The left side of a 1:12 vehicle cab needs an arm for a mirror and a small spot lamp. Two 1.6 mm holes in the cab's side take its ends. All positions are forward, outward and up from the upper hole, with the side wall's plane as zero outward; the roof's edge round that hole stands 1 mm proud of the plane. The lower hole is at 31, 0, -114.

The mirror head is bonded to an upright pin, 43 mm long, whose middle is at 44, 43, -26; the arm must hold the pin at both ends. The lamp is at 47, 15, -77 and clips from the front onto an upright stretch at least 12 mm high through a 1.6 mm slot. Stay within 70 mm of the wall. A careless hand may push the outer corner with 2 N. Outdoors, painted. 25 a year.

One wire can do all of this if it leaves by the upper hole, passes mirror and lamp, and returns by the lower one. The holes and the lamp's slot suit 1.5 mm wire. I bend it from hard-drawn 304 stainless.

It comes squarely out to 6 mm from the wall's plane, then runs 68 mm outward and forward, 40° from the wall, and sinks 4 mm on the way. There it drops 44 mm and turns back under the mirror. The pin fits between these two runs and is soldered to both. The wire then slopes down to an upright stretch, 31.5 mm long between its bends, for the lamp, and goes on to the lower hole.

All seven bends have the same 2.5 mm radius, so one former makes them. With 2 N on the outer corner and only the upper run to carry it, bending at the cab is 2 x 71 = 142 N mm, or 430 MPa, which asks for hard wire. The lower fixing takes part of that. Both ends reach 5 mm into the cab for bonding.

The model, in build123d:

```python
"""Left mirror arm. X forward, Y outward, Z up, from the vehicle's origin; the upper hole is at (131, 85, 232)."""

import functools
import math
from build123d import *

CAB_HALF = 85
MIRROR_ROOT, MIRROR_FOOT, MIRROR_WIRE, MIRROR_TOP, MIRROR_LOW = (131, 232), (162, 118), 1.5, 228, 184
MIRROR_REACH = 68
MIRROR_RETURN = 45
SPOT_AT = (178, 100, 155)
CUT = Mode.SUBTRACT


def polar(centre, r, degrees):
    return (centre[0] + r * math.cos(math.radians(degrees)), centre[1] + r * math.sin(math.radians(degrees)))


def route(points, radii, closed=False):
    """Lines through the points, with an arc of the given radius at each corner."""
    points, corners, edges = [Vector(p) for p in points], [], []
    for k, (p, r) in enumerate(zip(points, radii)):
        if not r or not closed and k in (0, len(points) - 1):
            corners.append((p, None, p))
            continue
        a, b = (points[k - 1] - p).normalized(), (points[(k + 1) % len(points)] - p).normalized()
        half = math.acos(a.dot(b)) / 2
        corners.append((p + a * (r / math.tan(half)), p + (a + b).normalized() * (r / math.sin(half) - r), p + b * (r / math.tan(half))))
    for k, (start, middle, end) in enumerate(corners):
        if middle is not None:
            edges.append(Edge.make_three_point_arc(start, middle, end))
        following = corners[(k + 1) % len(corners)][0]
        if (closed or k < len(corners) - 1) and (following - end).length > 1e-6:
            edges.append(Edge.make_line(end, following))
    return Wire(edges)


def bent_wire(points, radius, d, wall=0):
    path = route(points, [radius] * len(points))
    with BuildPart() as part:
        with BuildSketch(Plane(Vector(points[0]), z_dir=Vector(points[1]) - Vector(points[0]))):
            Circle(d / 2)
            if wall:
                Circle(d / 2 - wall, mode=CUT)
        sweep(path=path)
    return part.part


def on_mirror_arm(u, z):
    """A point in the plane of the left mirror's loop, which stands out at 40 degrees."""
    return (*polar((MIRROR_ROOT[0], CAB_HALF + 6), u, 40), z)


MIRROR_PATH = [(MIRROR_ROOT[0], CAB_HALF - 5, MIRROR_ROOT[1]), on_mirror_arm(0, MIRROR_ROOT[1]), on_mirror_arm(MIRROR_REACH, MIRROR_TOP), on_mirror_arm(MIRROR_REACH, MIRROR_LOW), on_mirror_arm(MIRROR_RETURN, MIRROR_LOW),
               (*SPOT_AT[:2], SPOT_AT[2] + 9), (*SPOT_AT[:2], MIRROR_FOOT[1] + 12), (MIRROR_FOOT[0], CAB_HALF + 8, MIRROR_FOOT[1]), (MIRROR_FOOT[0], CAB_HALF - 5, MIRROR_FOOT[1])]
MIRROR_BEND = 2.5


@functools.cache
def make_left_mirror_arm():
    return bent_wire(MIRROR_PATH, MIRROR_BEND, MIRROR_WIRE)


result = make_left_mirror_arm()
```
